A potentiometer stands beside each joint of an exoskeleton and is turned by a toothed belt from the joint's axis. Please design its holder, which must also let the fitter slip the belt on and tighten it.

Measured from the joint's axis, the housing has two M3 threads at x = 21, y = 42.5 and 50, in a flat face. The potentiometer's axis belongs at x = 44, y = 44. Its 20 mm body sits on the same level as that face, and its M7 bush reaches 4.6 mm below it, for a nut 2 mm thick. A fixed ring of 82 mm diameter round the joint's axis lies at the holder's level. So does a fixed block at the hips, which reaches out to x = 16 between y = 48 and 92.

The belt's pull is small, but allow for a knock of 40 N along the potentiometer's axis. Left legs are the mirror image of right ones. We need 60 for each side a year.

A flat plate does the whole job, and turned over it fits the other leg, so all 120 a year are the same piece. It is laser cut from 5052-H32 sheet.

The knock sets the thickness. Through the slots only 8.7 mm of the plate's width is left, and the lever to the potentiometer is 23 mm, so 40 N gives 40 x 23 / (8.7 x 2² / 6) = 159 MPa at 2 mm, under the sheet's yield strength of about 193. At 1 mm it would bend for good. Plate and nut together take 4 mm of the 4.6 mm bush.

The screws pass through two slots along x, 3.4 mm wide. From its nominal place the bracket can move 1.3 mm inward to slip the belt on, and 0.7 mm outward to tighten it. The belt runs at 45° to the slots, so this brings the two axes 0.9 mm closer or 0.5 mm further apart. Even at the inner end it clears the fixed ring by 1.4 mm.

The block at the hips sets the plate's inner edge, at x = 17.5. There too the bracket makes its whole 1.3 mm inward, with 0.2 mm left to the block, so the belt goes on with both screws only loosened. With the edge at x = 16.5 it would meet the block after 0.5 mm, and the axes would come only 0.35 mm closer. The slots keep 1.1 mm of sheet between their ends and the edge, which a laser can cut, and where the knock hardly bends the plate. A 22 mm round end with a 7.2 mm hole carries the potentiometer.

The part in OpenSCAD (millimetres):

```openscad
// Pot bracket.

$fn = 96;

CLEAR_3 = 3.4;
POT_AT = [44, 44];
POT_D = 20;
POT_BUSH = 7;
BRACKET_T = 2;
MOUNT_X = 21;
MOUNT_Y = [42.5, 50];

module rounded_rectangle(size, r) {
    offset(r = r) offset(delta = -r) square(size);
}

module slot(length, d) {
    hull()
        for (x = [-length / 2, length / 2])
            translate([x, 0]) circle(d = d);
}

// The slots tension the belt. The inner edge clears the block at the hips over their whole travel.
module pot_bracket_plan() {
    difference() {
        union() {
            translate([MOUNT_X - 3.5, MOUNT_Y[0] - 4])
                rounded_rectangle([POT_AT[0] - MOUNT_X + 3.5, MOUNT_Y[1] - MOUNT_Y[0] + 8], 2);
            translate(POT_AT) circle(POT_D / 2 + 1);
        }
        translate(POT_AT) circle(POT_BUSH / 2 + 0.1);
        for (y = MOUNT_Y)
            translate([MOUNT_X + 0.3, y]) slot(2, CLEAR_3);
    }
}

linear_extrude(BRACKET_T, center = true) pot_bracket_plan();
```
